The rear doors of a fire engine are pressed from 4 mm steel sheet. Some customers have a port of up to 110 mm cut through the skin for a hose or cable. Every door gets a cover welded over that place, which also carries a stud.

Datum: the port's centre, on the door's flat outer face.
- The stud is round, 26 mm across its foot, and is welded on 125 mm from the port's centre. Knocks on it must not dent the skin.
- Taking the stud's direction as −x, the door's latch turns about x = −278, y = 95 mm. Its handle sweeps a radius of 139 mm, 16 mm above the skin. On the opposite door y is mirrored.
- Rain and road dirt must not get behind it.
- Two per vehicle, 40 a year.

A flat plate covers the port and spreads the stud's knocks over the thin skin. I cut it by laser from 8 mm mild steel, twice the skin's thickness, which welds readily to the door.

The main disc is 140 mm across and laps a 110 mm port by 15 mm all round, enough for a continuous weld on sound sheet. The stud stands on a smaller round end of 44 mm, which leaves 9 mm round its foot for its own weld. Straight flanks join the two, so there are no inner corners where a weld would have to stop and start.

The small end stays about 158 mm from the latch's axis, outside the handle's sweep. The outline is symmetric about the line through port and stud, so one plate fits both doors.

CAD program (FreeCAD, mm):

```python
"""Port cover."""

import FreeCAD as App
import Part
from FreeCAD import Vector

PLATE_T = 8


def outline(*points):
    corners = [Vector(x, y, 0) for x, y in points]
    return Part.Face(Part.makePolygon(corners + corners[:1]))


disc = Part.makeCylinder(70, PLATE_T)
# Turn the seam to the side covered by the web
disc.rotate(Vector(0, 0, 0), Vector(0, 0, 1), 180)
lug = Part.makeCylinder(44 / 2, PLATE_T, Vector(-125, 0, 0))
web = outline((-27, 64), (-133, 20), (-133, -20), (-27, -64)).extrude(Vector(0, 0, PLATE_T))

port_cover = disc.multiFuse([lug, web]).removeSplitter()

result = port_cover
Part.show(result)
```
